Link from shoulder to elbow of a small robot arm, 300 a year, used indoors. Datum: the shoulder axis (along x), midway between horn and idler; z toward the elbow, -y forward.

- Shoulder horn at x = +19, idler at -19: 20.5 across, four M2 threads each on a circle of 16.
- The shoulder servo's case reaches 35.25 behind the axis and 14.25 above it. The link leans 45° back and 145° forward.
- The shoulder bracket below the axis is 38.8 wide, and the link swings past it. On the horn's side a screw head stands on it, 8 ahead of the axis and 11 below.
- Elbow servo: axis along x at y -14.8, z 108.3. Case 23 wide, 20 high, back end at y 9.7. Screw pilots in both flanks at y 7.7, z 100.3 and 116.3.
- The forearm's cheeks swing outside x ±15 about the elbow axis, 115° up and 85° down from straight ahead. Their ends are round, 8.2 from that axis.
- Two leads of three 1.3 mm wires run up the back. A third passes down the elbow servo's +x flank and must stay clear of the forearm.
- Shoulder stall: 1.5 N m.

A fork below, a cradle above and a waist between them follow from the two servos. I print it in PLA lying on its flat back, so that the layers run along the link and bending doesn't pull them apart.

The cheeks are 2.4 thick and 26 deep. If the horn's cheek takes the whole stall torque, it sees 1,500 / (2.4 x 26² / 6) = 5.5 MPa. Raised lands leave 38.2 over the servo's 38. A saddle stops against the horn's rim and centres the fork. Straight above the axis it would hit the bracket's screw at full forward lean, so it is turned 40° to the back. The arch is hollowed behind to clear the servo's case when the arm leans back.

The cradle is 29.4 wide, inside the forearm's 30, with walls of 3.1. Two troughs with tabs hold the leads in the back. A small fence beside the elbow servo leaves 1.7 for the 1.3 wires, and 1.2 at its barb, so they push in and stay.

The part in CadQuery (millimetres):

```python
"""Upper arm."""

import cadquery as cq

PLATE = 3  # floors and plates of the prints
FIT = 0.1  # a servo's play in its pocket, each side
LEAD_IN = 0.4
M2_HOLE = 2.4
M2_SINK = 4.4
SINK_FLOOR = 1.2  # what stays under a sunk M2 head
FORK_PLAY = 0.2  # between a fork and its idler; the horn's side is the datum
SADDLE_H = 2
SADDLE_FOOT = 3
SADDLE_R = 6
TROUGH_LEN, TROUGH_W, TROUGH_DEPTH = 32, 5, 3  # holds one lead in a link's back
TROUGH_TAB, TROUGH_TAB_PITCH = (3, 3.5, 1.2), 8
BIG_H = 34
BIG_HORN_D, BIG_HORN_T, BIG_PCD = 20.5, 2, 16
BIG_SPAN = BIG_H / 2 + BIG_HORN_T  # from the middle to the face of horn or idler
SMALL_W = 20
SMALL_LEN = 34
SMALL_H = 23
SMALL_NOSE = 9.5
SMALL_TAIL = SMALL_LEN - SMALL_NOSE
SMALL_ROW, SMALL_AFT = 8, 22.5  # XL330 corner fixings, 16 x 30
ELBOW_AHEAD, ELBOW_UP = 14.8, 108.3
FORK_R, FORK_W, FORK_GAP, FORK_BORE = 13, 44.2, 39.4, 8
FORK_SADDLE_TURN = 40  # toward the back, so that the saddle misses the bracket's front screw at full lean
ARCH_SPRING, ARCH_RISE = 22, 15.3
RELIEF_Z = 19.8
ARCH_RELIEF = [(4, 38, 33, 16), (FORK_R, 39, 36.5, 12)]  # y, width, height, corner
CRADLE_W, CRADLE_FRONT, CRADLE_TOP = 29.4, 2, 119.8
CRADLE_FLOOR = ELBOW_UP - SMALL_W / 2
FENCE_T, FENCE_LEN, FENCE_H, FENCE_TOP, FENCE_BARB = 1.5, 6.4, 4.5, 1, 0.5  # keeps the third lead out of the sweep of the forearm's cheek
FENCE_ROOT, FENCE_RUN = 1, 4  # it thickens outward at its root
UPPER_TROUGH_X, UPPER_TROUGH_Z = 3.6, 60
UPPER_FACE = [(-FORK_R, 18), (-10, 28.5), (-6.2, 35.5), (-1.3, 45.5), (1, 53), (CRADLE_FRONT, 62)]  # y, z
UPPER_FLANK = [(FORK_W / 2, 35.2), (19.7, 43.7), (15.9, 51.4), (12.9, 58.2), (11.6, 65.5), (13.5, 82.6), (CRADLE_W / 2, CRADLE_FLOOR)]  # x, z
UPPER_TROUGHS = [cq.Plane((s * UPPER_TROUGH_X, FORK_R, UPPER_TROUGH_Z), (0, 0, 1), (0, -1, 0)) for s in (1, -1)]
ON_FLOOR = (True, True, False)
SMALL_SEAT = SMALL_H / 2 + FIT + SINK_FLOOR


def fork_seat(horn_d, span, gap, land_r, saddle_r=SADDLE_R):
    """What a fork has between its cheeks, in the servo's frame, with the link toward -x: a land for the horn and one for the idler,
    whose cones lead the fork on, and a saddle in which the horn's rim stops and centres it."""
    saddle = cq.Solid.makeCone(
        saddle_r,
        saddle_r - SADDLE_H,
        SADDLE_H,
        cq.Vector(saddle_r - SADDLE_FOOT - horn_d / 2, 0, gap / 2),
        cq.Vector(0, 0, -1),
    )
    horn = cq.Workplane("XY").circle(horn_d / 2 + FIT).extrude(span, both=True)
    seat = cq.Workplane(obj=saddle).cut(horn)
    for side, height in ((1, gap / 2 - span), (-1, gap / 2 - span - FORK_PLAY)):
        land = cq.Solid.makeCone(land_r, land_r - height, height, cq.Vector(0, 0, side * gap / 2), cq.Vector(0, 0, -side))
        seat = seat.union(cq.Workplane(obj=land))
    return seat


def trough():
    """The room for a lead in a link's back, with a tab from each side under which the wires are tucked."""
    tabs = (
        cq.Workplane("XY")
        .pushPoints([(s * TROUGH_TAB_PITCH / 2, s * (TROUGH_W - TROUGH_TAB[1]) / 2) for s in (-1, 1)])
        .box(*TROUGH_TAB, centered=ON_FLOOR)
    )
    return (
        cq.Workplane("XY")
        .box(TROUGH_LEN, TROUGH_W, TROUGH_DEPTH, centered=ON_FLOOR)
        .edges("|Z")
        .fillet(1)
        .cut(tabs)
    )


# from the side: a flat back and a hollowed face
side_view = (
    cq.Workplane("YZ")
    .moveTo(FORK_R, 0)
    .threePointArc((0, -FORK_R), (-FORK_R, 0))
    .lineTo(*UPPER_FACE[0])
    .spline(UPPER_FACE[1:], tangents=[(0.1, 1), (0, 1)], includeCurrent=True)
    .lineTo(CRADLE_FRONT, CRADLE_TOP)
    .lineTo(FORK_R, CRADLE_TOP)
    .close()
    .extrude(FORK_W, both=True)
)

# from the front: fork, waist and cradle
front_view = (
    cq.Workplane("XZ")
    .moveTo(0, -2 * FORK_R)
    .lineTo(FORK_W / 2, -2 * FORK_R)
    .lineTo(*UPPER_FLANK[0])
    .spline(UPPER_FLANK[1:], tangents=[(-0.05, 1), (0, 1)], includeCurrent=True)
    .lineTo(CRADLE_W / 2, CRADLE_TOP + 1)
    .lineTo(0, CRADLE_TOP + 1)
    .mirrorY()
    .extrude(2 * FORK_R, both=True)
)
arch = (
    cq.Workplane("XZ")
    .moveTo(FORK_GAP / 2, ARCH_SPRING)
    .ellipseArc(FORK_GAP / 2, ARCH_RISE, 0, 180)
    .lineTo(-FORK_GAP / 2, ARCH_SPRING - 4 * FORK_R)
    .lineTo(FORK_GAP / 2, ARCH_SPRING - 4 * FORK_R)
    .close()
    .extrude(2 * FORK_R, both=True)
)
arm = side_view.intersect(front_view).cut(arch)

# the arch's back clears the shoulder servo when the arm leans back
relief = (
    cq.Workplane("XZ")
    .placeSketch(
        *[
            cq.Sketch().rect(width, height).vertices().fillet(radius).moved(cq.Location(cq.Vector(0, RELIEF_Z, -y)))
            for y, width, height, radius in ARCH_RELIEF
        ]
    )
    .loft()
)
arm = arm.cut(relief)

seat = (
    fork_seat(BIG_HORN_D, BIG_SPAN, FORK_GAP, BIG_HORN_D / 2 + 0.5)
    .rotate((0, 0, 0), (0, 0, 1), -FORK_SADDLE_TURN)
    .rotate((0, 0, 0), (0, 1, 0), 90)
)
bore = cq.Workplane("YZ").circle(FORK_BORE / 2).extrude(FORK_W / 2, both=True)
arm = arm.union(seat).cut(bore)

# pocket of the elbow servo
pocket = cq.Workplane("XY", origin=(0, SMALL_TAIL + FIT - ELBOW_AHEAD - SMALL_LEN / 2, CRADLE_FLOOR)).box(
    SMALL_H + 2 * FIT, SMALL_LEN, 2 * SMALL_W, centered=ON_FLOOR
)
arm = (
    arm.cut(pocket)
    .edges("|Z")
    .edges(
        cq.selectors.BoxSelector(
            (-SMALL_H / 2 - 1, CRADLE_FRONT - 1, CRADLE_FLOOR),
            (SMALL_H / 2 + 1, CRADLE_FRONT + 1, CRADLE_TOP),
        )
    )
    .chamfer(LEAD_IN)
)

# fence: the wires slip in past its barb and lie between it and the elbow servo
barb = [(-FENCE_T, 2 * FENCE_BARB - FENCE_LEN), (-FENCE_T - FENCE_BARB, FENCE_BARB - FENCE_LEN), (-FENCE_T, -FENCE_LEN)]
fence = (
    cq.Workplane("XY", origin=(CRADLE_W / 2, CRADLE_FRONT, ELBOW_UP + FENCE_TOP))
    .polyline([(0, FENCE_RUN), (-FENCE_T, 0), *barb, (0, -FENCE_LEN), (0, -FENCE_RUN), (FENCE_ROOT, 0)])
    .close()
    .extrude(-FENCE_H)
)
arm = arm.union(fence)

for plane in UPPER_TROUGHS:  # for the two 5 V leads
    arm = arm.cut(cq.Workplane(obj=trough().val().moved(plane.location)))

# XL430 horn and idler, M2 on a circle of 16
fork_holes = (
    cq.Workplane("YZ")
    .polarArray(BIG_PCD / 2, 0, 360, 4)
    .circle(M2_HOLE / 2)
    .extrude(FORK_W / 2, both=True)
)
arm = arm.cut(fork_holes)

cradle_points = [(SMALL_AFT - ELBOW_AHEAD, ELBOW_UP + s * SMALL_ROW) for s in (-1, 1)]  # y, z
cradle_holes = cq.Workplane("YZ").pushPoints(cradle_points).circle(M2_HOLE / 2).extrude(CRADLE_W / 2, both=True)
cradle_sinks = (
    cq.Workplane("YZ")
    .workplane(offset=SMALL_SEAT)
    .pushPoints(cradle_points)
    .circle(M2_SINK / 2)
    .extrude(PLATE)
)
arm = arm.cut(cradle_holes).cut(cradle_sinks).cut(cradle_sinks.mirror("YZ"))

result = arm
```
